This is the outer left side of a small robot's twin gearbox. Measure from the axle's centre on the robot's mid-plane: x outward, y rearward, z up.

The gearbox frame ends at x 12.5, with pilot holes for 2.2 mm screws at (y, z) -20.25, -9.25; 13.25, -9.25; and 13.25, 8.25. The axle's eyelet, 7 mm outside, is at y 0, z 0. An idler shaft with a 1.95 mm pivot is at y -12.25; its shoulder is at x 23.8 and its pivot ends at x 27. Gears 18.7 mm across must turn freely on both shafts, out to x 17.6 on the idler shaft and x 22.25 on the axle; the idler's reach forward to y -21.6. A motor 20.1 mm across, 15.1 over upright flats and 25 long lies with its axis at x 8.35 and its front at y 16. A 2 mm foam pad, squeezed to 1.4, must press it inward. The gearbox hangs from a flat face at z 11 by an M3 bolt at x 31.5, y -5. Eyelet and pivot each carry 20 N. Five a year.

One piece has to hold two shafts, a motor and a mounting bolt. At five a year that means printing, in PETG, with the eyelet and pivot holes reamed afterwards to true size.

A 2 mm side wall from x 25.6 to 27.6 carries both shafts. A 1.5 mm conical boss round the pivot hole reaches in to x 24.1, so the idler's gears stay in line and the shaft keeps 0.3 mm of end play.

Behind the wall a 15 mm long cradle follows the can with 0.2 mm of play on its 45 degree faces. Its flat is at x 17.3, which leaves 1.4 mm for the pad. A tail with a hook stops the motor sliding back.

The mounting ear is 2.4 mm thick with two ribs under it. The three screw heads sit in pockets at x 23, so standard 16 mm screws reach the frame.

CAD program (CadQuery, mm):

```python
"""Left shell."""

import math
import cadquery as cq

SIDES = (1, -1)
END_PLAY, PRINT_PLAY = 0.1, 0.3  # between machined faces, and what a printed face gets on top of that
MOUTH = 0.2
M3_CLEAR = 3.4
MODULE = 0.5
PINION_TEETH = 13
WHEEL_TEETH = 36
CENTRES = MODULE * (PINION_TEETH + WHEEL_TEETH) / 2
PINION_L = 8.5
FIRST_X = 6.6
STEP = PINION_L + END_PLAY
IDLER_END = FIRST_X + 2 * STEP + PRINT_PLAY
IDLER_PIVOT_D = 2
EYELET_D = 7
MOTOR_D = 20.1
MOTOR_FLATS = 15.1
MOTOR_L = 25
MOTOR_RIB = 1.6
MOTOR_X, MOTOR_FACE = (MOTOR_RIB + MOTOR_FLATS) / 2, 16  # the face lies behind the axle
MOTOR_PAD, MOTOR_PAD_SQUEEZE = (10, 12, 2), 0.6
CASE_FRONT, CASE_BOTTOM, CASE_TOP, CASE_NOSE_TOP, CASE_NOSE_END = -23, -12, 11, 6.5, -13
CASE_INSIDE, CASE_WALL, CASE_SEAM, CASE_REAR = 25.6, 2, 12.5, 12.5
CASE_OUTSIDE = CASE_INSIDE + CASE_WALL
WINDOW_X, WINDOW_Z = (5, 18.5), (-6.5, 4.5)
NOSE_T, NOSE_BOTTOM, BAR_D, BAR_COLLAR_L = 2, -8.2, 5, 2.5
POST_D = 5.5
POST_END = 23
POST_CLEAR = 2.4
POSTS = [(CASE_FRONT + POST_D / 2, CASE_BOTTOM + POST_D / 2), (MOTOR_FACE - POST_D / 2, CASE_BOTTOM + POST_D / 2), (MOTOR_FACE - POST_D / 2, CASE_TOP - POST_D / 2)]
CRADLE_L = 15
CRADLE_X = 19.4
CRADLE_LIP = 1.2
CRADLE_PLAY = 0.2
TAIL_H = 5.5
TAIL_HOOK = 2
CRADLE_FLAT = MOTOR_X + MOTOR_FLATS / 2 + MOTOR_PAD[2] - MOTOR_PAD_SQUEEZE
EAR_X, EAR_Y, EAR_L, EAR_W, EAR_T, EAR_RIB, EAR_RIB_H = 31.5, -5, 8, 11, 2.4, 1.6, 4


def block(x, y, z):
    """A box between two values on each axis."""
    return cq.Workplane("XY").box(x[1] - x[0], y[1] - y[0], z[1] - z[0], centered=False).translate((x[0], y[0], z[0]))


def across(x):
    """A workplane that looks along x."""
    return cq.Workplane("YZ", origin=(x, 0, 0))


def cone(r0, r1, h, place, way=1):
    """A cone that runs along x from its place."""
    return cq.Workplane(obj=cq.Solid.makeCone(r0, r1, h, cq.Vector(*place), cq.Vector(way, 0, 0)))


def mouth(d, place, way=1):
    """The lead-in of a hole, on a face that looks along x."""
    return cone(d / 2 + MOUTH, d / 2, MOUTH, place, -way)


def case_rails(x0, x1):
    """What runs across the case between two values of x: the nose with its window and round bar, and the rear wall with two screw posts."""
    nose = (CASE_FRONT, CASE_FRONT + NOSE_T)
    posts = (
        across(x0).pushPoints(POSTS[1:]).rect(POST_D, POST_D).extrude(x1 - x0)
        .edges("|X").edges("<Y").filter(lambda e: abs(e.Center().z) < CASE_TOP - 1)
        .chamfer(2)
    )
    return (
        block((x0, x1), nose, (NOSE_BOTTOM, CASE_NOSE_TOP))
        .cut(block(WINDOW_X, nose, WINDOW_Z))
        .union(block((x0, x1), (CASE_REAR, MOTOR_FACE), (CASE_BOTTOM, CASE_TOP)))
        .union(posts)
        .union(across(x0).pushPoints(POSTS[:1]).circle(BAR_D / 2).extrude(x1 - x0))
    )


def case_wall(x0, x1):
    """An upright wall that carries the shafts."""
    return (
        across(x0)
        .polyline([(CASE_FRONT, CASE_BOTTOM), (MOTOR_FACE, CASE_BOTTOM), (MOTOR_FACE, CASE_TOP), (CASE_NOSE_END, CASE_TOP), (CASE_NOSE_END, CASE_NOSE_TOP), (CASE_FRONT, CASE_NOSE_TOP)])
        .close()
        .extrude(x1 - x0)
        .edges("|X").edges("<Y").edges("<Z")
        .fillet(BAR_D / 2)
    )


def make_left_shell():
    """Side wall with the mounting ear, and the cradle and clip for a motor, which a foam pad presses on the frame's rib."""
    flat, lip = CRADLE_FLAT, CASE_TOP - CRADLE_LIP
    facet = (MOTOR_D / 2 + CRADLE_PLAY) * math.sqrt(2) + MOTOR_X  # x + z on the 45 degree faces beside the can
    tail, cradle_end = MOTOR_FACE + MOTOR_L + CRADLE_PLAY, MOTOR_FACE + CRADLE_L
    boss = CASE_INSIDE - IDLER_END

    shell = case_rails(CASE_SEAM, CASE_OUTSIDE).union(case_wall(CASE_INSIDE, CASE_OUTSIDE))
    # the bar ends in a collar under the screw's head
    shell = shell.union(across(POST_END).pushPoints(POSTS[:1]).circle(POST_D / 2).extrude(-BAR_COLLAR_L))
    shell = shell.union(block((POST_END, CASE_INSIDE), (CASE_REAR - 2, CASE_REAR), (CASE_BOTTOM, CASE_TOP)))
    # room for the screw heads
    shell = shell.cut(across(POST_END).pushPoints(POSTS).rect(POST_D, POST_D).extrude(POST_D))

    cradle = (
        cq.Workplane("XZ", origin=(0, MOTOR_FACE, 0))
        .polyline([(CASE_SEAM, CASE_BOTTOM), (CRADLE_X, CASE_BOTTOM), (CRADLE_X, CASE_TOP - 3), (CRADLE_X - 3, CASE_TOP), (CASE_SEAM, CASE_TOP),
                   (CASE_SEAM, lip), (facet - lip, lip), (flat, facet - flat), (flat, flat - facet), (CASE_SEAM, CASE_SEAM - facet)])
        .close()
        .extrude(-CRADLE_L)
    )
    clip = (
        across(flat)
        .polyline([(cradle_end, CASE_BOTTOM), (cradle_end - CASE_BOTTOM - TAIL_H / 2, -TAIL_H / 2), (tail + TAIL_HOOK, -TAIL_H / 2), (tail + TAIL_HOOK, TAIL_H / 2), (cradle_end, TAIL_H / 2)])
        .close()
        .extrude(CRADLE_X - flat)
        .union(block((CASE_SEAM, flat), (tail, tail + TAIL_HOOK), (-TAIL_H / 2, TAIL_H / 2)))
    )
    shell = shell.union(cradle).union(clip)

    ear = (
        cq.Workplane("XY", origin=(EAR_X, EAR_Y, CASE_TOP))
        .rect(EAR_L, EAR_W)
        .circle(M3_CLEAR / 2)
        .extrude(-EAR_T)
        .edges("|Z and >X")
        .fillet(1.5)
    )
    shell = shell.union(ear)
    for s in SIDES:
        rib = (
            cq.Workplane("XZ", origin=(0, EAR_Y + s * (EAR_W - EAR_RIB) / 2, 0))
            .polyline([(CASE_OUTSIDE, CASE_TOP - EAR_T), (CASE_OUTSIDE, CASE_TOP - EAR_T - EAR_RIB_H), (CASE_OUTSIDE + EAR_L - 1.5, CASE_TOP - EAR_T)])
            .close()
            .extrude(EAR_RIB / 2, both=True)
        )
        shell = shell.union(rib)

    # keeps the idler's gears in line
    shell = shell.union(cone(2.5 + boss, 2.5, boss, (CASE_INSIDE, -CENTRES, 0), -1))

    return (
        shell
        .cut(across(CASE_INSIDE).circle(EYELET_D / 2).extrude(CASE_WALL))
        .cut(across(IDLER_END).center(-CENTRES, 0).circle(IDLER_PIVOT_D / 2).extrude(CASE_OUTSIDE - IDLER_END))
        .cut(across(CASE_SEAM).pushPoints(POSTS).circle(POST_CLEAR / 2).extrude(POST_END - CASE_SEAM))
        .cut(mouth(EYELET_D, (CASE_OUTSIDE, 0, 0)))
        .cut(mouth(IDLER_PIVOT_D, (IDLER_END, -CENTRES, 0), -1))
    )


result = make_left_shell()
```
